On a suction gripper, air from three cups has to pass from a bar below to a valve block above, at down to -85 kPa. Both have push-in fittings for 12 mm pipe, with 8 mm bores. Their axes, one level and one vertical, cross at a right angle. Measured from that crossing, the level fitting's mouth is 53 mm away and its inner stop 69 mm; the vertical one's mouth is 92 mm below and its stop 108 mm. The connection rides on a hand that brakes at 4 m/s², in oil mist, and should need no clip. A year's production takes 160.

A rigid tube keeps its shape between the two fittings without a clip, where a hose could flatten in so short a turn. Stainless 304 stands the oil mist without a coating.

The tube is 12 x 1.5 mm. Its 9 mm bore is wider than the fittings' 8 mm, so it doesn't throttle the flow. One 90 degree bend of 30 mm radius, two and a half diameters, joins the two axes. It leaves 23 mm of straight tube outside the level fitting and 62 mm outside the vertical one, so both seals grip round, unbent tube. The ends lie 68 and 107 mm from the crossing. Each stops 1 mm short of its fitting's floor, which takes up small errors in length, and 15 mm remains inside each fitting. Sharp ends can cut the seals as the tube is pushed in, so each end has a 0.5 mm chamfer outside, and both its edges are deburred.

The part in CadQuery (millimetres):

```python
"""Vacuum pipe. The origin is the centre of its level end; the two axes cross at x = 68, z = 0, and the vertical leg runs down from there."""

import cadquery as cq


class Bar:
    def __init__(self, length, w, t):
        self.length, self.w, self.t = length, w, t


ARM_BOTTOM = 1270
WRIST_TOP, CHEEK, WRIST_BASE = Bar(220, 110, 15), Bar(55, 110, 85), Bar(220, 140, 20)
WRIST_TOP_Z = ARM_BOTTOM - WRIST_TOP.t
WRIST_BASE_Z = WRIST_TOP_Z - CHEEK.t - WRIST_BASE.t
ADAPTER_HIGH = 26
SKIRT_DEEP = 12
ADAPTER_Z = WRIST_BASE_Z - ADAPTER_HIGH
WAVE_HIGH = 46
WAVE_Z = ADAPTER_Z + SKIRT_DEEP - WAVE_HIGH
SWIVEL = Bar(100, 100, 85)
SWIVEL_Z = WAVE_Z - SWIVEL.t
VACUUM = Bar(180, 100, 95)
GALLERY_Z = 14
VACUUM_Z = SWIVEL_Z - VACUUM.t
NECK_HIGH = 85
GRIPPER = Bar(410, 150, 15)
GRIPPER_Z = VACUUM_Z - NECK_HIGH - GRIPPER.t
CUP_X = 165
PIPE_D = 12
PIPE_WALL = 1.5
PIPE_R = 30
PIPE_END = 7
LEAD_IN = 0.5  # chamfer outside each end, which spares the fittings' seals; deburr both edges
PIPE_OUT, PIPE_DOWN = CUP_X - VACUUM.length / 2 - PIPE_END, VACUUM_Z + GALLERY_Z - GRIPPER_Z - PIPE_END

path = (
    cq.Workplane("XZ")
    .lineTo(PIPE_OUT - PIPE_R, 0)
    .tangentArcPoint((PIPE_OUT, -PIPE_R), relative=False)
    .lineTo(PIPE_OUT, -PIPE_DOWN)
)

result = (
    cq.Workplane("YZ")
    .circle(PIPE_D / 2)
    .circle(PIPE_D / 2 - PIPE_WALL)
    .sweep(path)
    .faces("<X or <Z")
    .edges(cq.selectors.LengthNthSelector(-1))
    .chamfer(LEAD_IN)
)
```
